The strip below the door of a laboratory incubator closes the front of the cabinet's base and gives the door's magnetic gasket something to hold. Datum: the cabinet floor's underside, on the centre line.

- Lies between two case edges 594 mm apart, with its face flush with theirs. The base's front lip is 1.2 mm behind that face.
- A face panel begins 48.5 mm up.
- The gasket, 12 mm wide, lands centred 41 mm up, along the whole width. The door takes about 30 N at its free edge to open, so the gasket pulls outward with about 20 N per metre.
- The lip has pilot holes for 4.2 mm tapping screws at x = ±290, 21 mm up.
- A water drain lies behind the strip at x = 200, reached through a window in the lip, 80 mm wide and 27 mm high, centred 22.5 mm up. It is used rarely.
- Wiped with 70% ethanol; splashed when the floor is washed.
- 3,000 a year.

The gasket decides the material: it needs magnetic steel, flat and without a break. I use DC01 sheet, laser-cut and powder-coated. At 1.2 mm it fills the step in front of the lip, so the gasket runs level from the case edges onto the strip.

It is 593 mm long, which leaves 0.5 mm at each end for the coating and the folding scatter of the case. At 48 mm high it leaves the same gap under the face panel. The gasket covers the band from 35 to 47 mm, so it stays wholly on the plate.

The four holes are 4.5 mm, free on the 4.2 mm screws, and their heads sit well below the gasket. I cut no window for the drain, since it would leave an opening at floor level. Taking the strip off, by its four screws, gives access instead, through the window in the lip.

The lip backs the plate against a push, but not against the gasket's pull. Held only at its ends, 580 mm apart, the strip would be too limp: it would bow out by up to 5 × 0.02 × 580⁴ / (384 × 210,000 × 6.9) = 20 mm, follow the door and slap back. So two more screws hold it at x = ±97, 21 mm up. Spans of 194 mm bow by only 0.25 mm, so the plate still needs no folds. I ask the base's designer for two more 3.2 mm pilot holes in the lip to match; they stay clear of the drain's window, which begins at x = 160.

The model, in build123d:

```python
"""Kick plate."""

from build123d import *

T = 1.2
KICK_H = 48
STRIP_W = 593
CLEAR = 4.5
KICK_SCREWS = [(x, 21) for x in (-290, -97, 97, 290)]  # the inner two hold it against the gasket's pull


def pierce(plane, spots, shape, reach=3):
    """Cuts a shape, or a hole of that diameter, at each spot, to reach on both sides of the plane."""
    with BuildSketch(plane) as cuts, Locations(*spots):
        Circle(shape / 2) if isinstance(shape, (int, float)) else add(shape)
    extrude(cuts.sketch, reach, both=True, mode=Mode.SUBTRACT)


def block(x0, x1, y0, y1, z0, z1, mode=Mode.ADD):
    with Locations(((x0 + x1) / 2, (y0 + y1) / 2, (z0 + z1) / 2)):
        Box(abs(x1 - x0), abs(y1 - y0), abs(z1 - z0), mode=mode)


def across(y):
    """The upright plane at y, with x and z as its axes."""
    return Plane.XZ.offset(-y)


with BuildPart() as part:
    block(-STRIP_W / 2, STRIP_W / 2, 0, T, 0, KICK_H)
    pierce(across(0), KICK_SCREWS, CLEAR)

result = part.part
```
